End wall of a capsule latch; it passes 4.9 kN of capsule and 1.3 kN of beam to the tie rods. Heights from its underside, angles from +X, millimetres.

Below: air chamber, bore 100, 6 bar, whose piston stops against the disc at −10; ten M8 screws on circle 144, every 36° from 0°. Flange bored 272.1, sixteen M6 on circle 254.

Above: ring, bore 176, resting at 37; sixteen M5 from below on circle 190. Deck at 45.

Through, on circle 144: M10 tie rods with round nuts 18 x 18 below (18, 126, 198, 306°); 10 mm rods (54, 90°); hoses in 18 mm holes (270, 342°); service lines in 11 mm holes (162, 234°).

Deck, (x, y): M12 sensors with sealed 10 mm noses (−24, 18), (4, 32); G1/8 air (−2, 14); M4 (27.5, 69.1), (57.2, 47.4); M6 (±28, −33).

Dry, vacuum outside. One a year.

This is a round pressure wall full of threads, so I turn it from C45 bar and drill it from both faces.

The 144 mm circle decides the layout. The ten screws sit every 36° and the ten passages fall midway between them, 22.5 mm away. The screws bring the capsule's load in at the same radius at which the tie rods take it out, so the disc hardly bends. With 4.7 kN of air added, each screw sees about 1 kN.

A 10 mm spigot, 99.96 mm across, centres the disc in the chamber and carries an O-ring. The 272 mm rim centres the flange. A boss from 37 to 45 mm fills the upper ring's bore and makes the deck.

At 45 mm thick, the disc can hide the tie-rod nuts in 19 mm pockets and still have 26 mm above them. The sensors' bores are stepped, with a reamed 10 mm end for their seals. The seals stand about 0.25 mm proud of that end all round, and a square step from 11 to 10 mm could cut them as the sensors go in, so a 20° lead-in, 1.4 mm long, joins the two bores. The faces are blackened.

The model, in CadQuery:

```python
"""Base disc. The latch's end wall. The capsule's weight goes up from here through four tie rods."""

import math
import cadquery as cq

PITCH = {3: 0.5, 4: 0.7, 5: 0.8, 6: 1, 8: 1.25, 10: 1.5, 12: 1.75, 16: 2, 24: 3}
CLEAR = {3: 3.4, 4: 4.5, 5: 5.5, 6: 6.6, 8: 9, 10: 11, 12: 13.5, 16: 17.5}  # ISO 273, medium
PORT_D, PORT_PITCH, PORT_DEPTH = 9.728, 0.907, 8  # G1/8 air port
LEAD_IN = 0.5
HOUSING_SCREW_R = 72
HOUSING_SCREWS = 10
PISTON_BORE = 100
SEAL_GROOVE_D, SEAL_GROOVE_W = 93.2, 5.2  # for O-ring 93 x 4
BASE_Z, BASE_H, BASE_D, BASE_SPIGOT_H = 175, 37, 272, 10
SENSOR_AT = [(-24, 18), (4, 32)]
LATCH_PORT = (-2, 14)
SENSOR_NOSE = (10, 16)
SENSOR_HOLE = ((13, 22), (12, 42), (11, 46))
SENSOR_LEAD = 1.4  # at 20 degrees to the axis, it eases the noses' O-rings into their bores
FLANGE_SCREW_R = 127
FLANGE_SCREWS = 16
TOOTH_Z = BASE_Z + BASE_H
TOOTH_T = 10
TOOTH_SEAT = 2
TOOTH_BORE = 176
TOOTH_SCREW_R = 95
DECK_TOP = TOOTH_Z + TOOTH_T - TOOTH_SEAT
TIE_ROD_ANGLES = (18, 126, 198, 306)
TIE_ROD_SINK = (20, 19)
ROD_ANGLES = (54, 90)
ROD_HOLE = 12
HOSE_ANGLES = (270, 342)
HOSE_HOLE = 18
NIPPLE_ANGLE = 234
SERVICE_ANGLE = 162
NIPPLE_HOLE = 11
CYLINDER_HOLES = 26
RACK_Y = -8
RACK_SCREWS = (28, 25)
HANDS = (1, -1)


def polar(radius, angle):
    return radius * math.cos(math.radians(angle)), radius * math.sin(math.radians(angle))


def circle_of(radius, count, start=0):
    return [polar(radius, start + 360 * k / count) for k in range(count)]


def hole(points, z, d, depth):
    """Holes from height z: up for a positive depth, down for a negative one."""
    return cq.Workplane("XY", origin=(0, 0, z)).pushPoints(points).circle(d / 2).extrude(depth)


def tapped(points, z, d, depth, pitch=None):
    """A blind thread, drilled three pitches deeper."""
    pitch = pitch or PITCH[d]
    drilled = depth + math.copysign(3 * pitch, depth)
    return hole(points, z, d, depth).union(hole(points, z, d - pitch, drilled))


HOUSING_POINTS = circle_of(HOUSING_SCREW_R, HOUSING_SCREWS)
FLANGE_POINTS = circle_of(FLANGE_SCREW_R, FLANGE_SCREWS)
TOOTH_POINTS = circle_of(TOOTH_SCREW_R, FLANGE_SCREWS)
TIE_ROD_POINTS, ROD_POINTS, HOSE_POINTS = ([polar(HOUSING_SCREW_R, angle) for angle in angles] for angles in (TIE_ROD_ANGLES, ROD_ANGLES, HOSE_ANGLES))
NIPPLE_POINT, SERVICE_POINT = polar(HOUSING_SCREW_R, NIPPLE_ANGLE), polar(HOUSING_SCREW_R, SERVICE_ANGLE)
CYLINDER_DX, CYLINDER_DY = polar(CYLINDER_HOLES / math.sqrt(2), ROD_ANGLES[0] + 90)
CYLINDER_POINTS = [(ROD_POINTS[0][0] + hand * CYLINDER_DX, ROD_POINTS[0][1] + hand * CYLINDER_DY) for hand in HANDS]
RACK_POINTS = [(hand * RACK_SCREWS[0], RACK_Y - RACK_SCREWS[1]) for hand in HANDS]
BASE_SPIGOT_R, BASE_TOP = PISTON_BORE / 2 - 0.02, DECK_TOP - BASE_Z

flange = cq.Workplane("XY").circle(BASE_D / 2).extrude(BASE_H).edges("%CIRCLE").chamfer(LEAD_IN)
deck = (
    cq.Workplane("XY", origin=(0, 0, BASE_H))
    .circle(TOOTH_BORE / 2 - 0.2)
    .extrude(BASE_TOP - BASE_H)
    .edges(">Z")
    .chamfer(LEAD_IN)
)
groove = (
    cq.Workplane("XY", origin=(0, 0, -BASE_SPIGOT_H / 2))
    .circle(BASE_SPIGOT_R + 1)
    .circle(SEAL_GROOVE_D / 2)
    .extrude(SEAL_GROOVE_W / 2, both=True)
)
spigot = (
    cq.Workplane("XY")
    .circle(BASE_SPIGOT_R)
    .extrude(-BASE_SPIGOT_H)
    .cut(groove)
    .edges("%CIRCLE and (not >Z)")
    .edges(cq.selectors.RadiusNthSelector(-1))
    .chamfer(LEAD_IN)
)
base = flange.union(deck).union(spigot)

base = base.cut(tapped(HOUSING_POINTS, 0, 8, 16))
base = base.cut(tapped(FLANGE_POINTS, 0, 6, 14))
for d, points in ((CLEAR[5], TOOTH_POINTS), (CLEAR[10], TIE_ROD_POINTS), (ROD_HOLE, ROD_POINTS), (HOSE_HOLE, HOSE_POINTS), (NIPPLE_HOLE, [NIPPLE_POINT, SERVICE_POINT])):
    base = base.cut(hole(points, 0, d, BASE_TOP))
base = base.cut(hole(TIE_ROD_POINTS, 0, *TIE_ROD_SINK))

for d, depth in (*SENSOR_HOLE, (SENSOR_NOSE[0], BASE_TOP + BASE_SPIGOT_H)):
    base = base.cut(hole(SENSOR_AT, BASE_TOP, d, -depth))
for x, y in SENSOR_AT:
    lead = cq.Solid.makeCone(
        SENSOR_NOSE[0] / 2,
        SENSOR_HOLE[-1][0] / 2,
        SENSOR_LEAD,
        pnt=cq.Vector(x, y, BASE_TOP - SENSOR_HOLE[-1][1] - SENSOR_LEAD),
    )
    base = base.cut(cq.Workplane(obj=lead))

base = base.cut(tapped([LATCH_PORT], BASE_TOP, PORT_D, -PORT_DEPTH, PORT_PITCH))
base = base.cut(hole([LATCH_PORT], BASE_TOP, 7, -(BASE_TOP + BASE_SPIGOT_H)))
base = base.cut(tapped(CYLINDER_POINTS, BASE_TOP, 4, -13))
base = base.cut(tapped(RACK_POINTS, BASE_TOP, 6, -11))

result = base
```
